Four filter cassettes stand two by two in an air cleaner. One shaft along the middle clamps the inner flanges of all four, and this part passes its force on to them.

Lengths are from the cassettes' front face, widths from the middle, heights above the deck.

- The flanges begin at 16 mm on each side, the cassettes' bodies at 41.
- The flanges' tops are at 38 mm while the cassettes slide in from the front, and at 35.3 when clamped.
- With the cassettes out, the part lies on two rails 34 mm high, which stand at 12.5 to 14.5 mm on each side. The next cassettes go in one side at a time, the front and the rear one coupled, and must find their way under it unaided.
- Four eccentrics, 20 mm wide, press on its middle at 50, 560, 660 and 1,170 mm, with up to 1,500 N each. The shaft's height will suit the part.
- Two posts, 25 mm wide and 6 thick, stand at 610 and 1,217 mm and must keep it in place.
- It has room from 0 to 1,220 mm.
- 60 a year.

The eccentrics press where there is no flange, so the part is a bridge: a flat bar 70 mm wide that overlaps each flange by 19 mm and clears the cassettes by 6.

Each eccentric bends it across, between the middles of the two overlaps, 51 mm apart. If only the 20 mm under the eccentric carried this, the stress would be 1,500 x 51 / 4 / (20 x 6² / 6) = 159 N/mm². So 6 mm of S235 is enough.

On its rails the bar lies 4 mm lower than an arriving flange. Its first 35 mm therefore rise by 10 degrees, which puts the tip's underside at 40 mm, 2 above the flange. The cassette then lifts the bar as it slides in. The bend lies at 37 mm, so the first eccentric presses on flat metal.

With square corners, this would work for the first side only. With one side's cassettes in, the bar rests on their flanges, 16 mm out and 38 high, and on the other side's rail, 14.5 mm out and 34 high. It tilts by 4 in 30.5, or 7.5 degrees, and its underside is at 35.9 mm in the middle. The far corner of a square tip would then be at 35.9 - 35 x sin 7.5° + 6.1 x cos 7.5° = 37.4 mm, 0.6 under the top of the next flange, which would butt against it. Both corners of the nose are therefore bevelled, 15 mm across and 30 along. That leaves a tip 40 mm wide, whose corner stays at 39.4 mm, 1.4 above the flange, and the bevelled edge then rides up on it.

A slot and, at the rear end, an open notch fit round the posts with 1 mm of play on each side while the bar is level. Tilted by 7.5 degrees, an opening of 26 mm would shrink to 26 x cos 7.5° - 6 x sin 7.5° = 25.0 mm, and the bar could jam on the posts. Both are therefore 27 mm wide, which keeps 0.5 mm on each side at that tilt. The bar is laser cut, bent once and zinc plated.

CAD program (FreeCAD, mm):

```python
"""Pressure bar. Lies on the inner flanges of all four cassettes, or on the rails when they are out; they slide in under its nose.

y = 0 lies 668 behind the cassettes' front face, and z = 0 is the underside of the bar's flat part.
"""

import math

import FreeCAD as App
import Part
from FreeCAD import Vector

LIGHT_SHEET = 2
FILTER_W = 508
FILTER_L = 610
FILTER_X = 295
FILTER_FRONT = -668
FILTER_FLANGE_W = 25
FILTER_RAIL_PLAY = 1.5
FILTER_RAIL_X = FILTER_W / 2 + FILTER_FLANGE_W + FILTER_RAIL_PLAY
FILTER_STOP_Y = FILTER_FRONT + 2 * FILTER_L
PRESSURE_BAR_W, PRESSURE_BAR_T, PRESSURE_NOSE, PRESSURE_RAMP, PRESSURE_PLAY = 70, 6, 35, 10, 1
NOSE_BEVEL_W, NOSE_BEVEL_L = 15, 30  # across and along the nose
CAM_BRACKET_T = 6
CAM_POST_W = 2 * (FILTER_X - FILTER_RAIL_X - LIGHT_SHEET)
CAM_BRACKET_Y = (FILTER_FRONT + FILTER_L, FILTER_STOP_Y - 3)

x = -PRESSURE_BAR_W / 2
z, knee = PRESSURE_BAR_T / 2, FILTER_FRONT + 2 * PRESSURE_PLAY + PRESSURE_NOSE
end = FILTER_STOP_Y - 2 * PRESSURE_PLAY
ramp = math.radians(PRESSURE_RAMP)
tip = Vector(x, knee - PRESSURE_NOSE * math.cos(ramp), z + PRESSURE_NOSE * math.sin(ramp))
normal = Vector(0, math.sin(ramp), math.cos(ramp))

# The bend: both faces of the sheet round one centre above the knee
r_in = PRESSURE_BAR_T
r_out = r_in + PRESSURE_BAR_T
centre = Vector(x, knee + (r_in + PRESSURE_BAR_T / 2) * math.tan(ramp / 2), r_out)


def on_bend(r, angle):
    """The point of the bend at radius r, angle from its lowest point toward the tip."""
    return centre - Vector(0, math.sin(angle), math.cos(angle)) * r


tip_low = tip - normal * (PRESSURE_BAR_T / 2)
tip_high = tip + normal * (PRESSURE_BAR_T / 2)
end_low = Vector(x, end, 0)
end_high = Vector(x, end, PRESSURE_BAR_T)

section = Part.Wire([
    Part.LineSegment(tip_low, on_bend(r_out, ramp)).toShape(),
    Part.Arc(on_bend(r_out, ramp), on_bend(r_out, ramp / 2), on_bend(r_out, 0)).toShape(),
    Part.LineSegment(on_bend(r_out, 0), end_low).toShape(),
    Part.LineSegment(end_low, end_high).toShape(),
    Part.LineSegment(end_high, on_bend(r_in, 0)).toShape(),
    Part.Arc(on_bend(r_in, 0), on_bend(r_in, ramp / 2), on_bend(r_in, ramp)).toShape(),
    Part.LineSegment(on_bend(r_in, ramp), tip_high).toShape(),
    Part.LineSegment(tip_high, tip_low).toShape(),
])
part = Part.Face(section).extrude(Vector(PRESSURE_BAR_W, 0, 0))

# The nose's corners are bevelled, so that a flange finds its way under them while the bar is tilted
for side in (-1, 1):
    corner = Vector(side * PRESSURE_BAR_W / 2, tip_low.y, tip_low.z)
    across = Vector(-side * NOSE_BEVEL_W, 0, 0)
    along = Vector(0, math.cos(ramp), -math.sin(ramp)) * NOSE_BEVEL_L
    bevel = Part.Face(Part.makePolygon([corner, corner + across, corner + along, corner]))
    part = part.cut(bevel.extrude(normal * PRESSURE_BAR_T))

# Twice the play across, as a tilted bar needs more room round the posts
slot_w, slot_l = CAM_POST_W + 2 * PRESSURE_PLAY, CAM_BRACKET_T + PRESSURE_PLAY
for y in CAM_BRACKET_Y:
    part = part.cut(Part.makeBox(slot_w, slot_l, PRESSURE_BAR_T, Vector(-slot_w / 2, y - slot_l / 2, 0)))

result = part
Part.show(result)
```
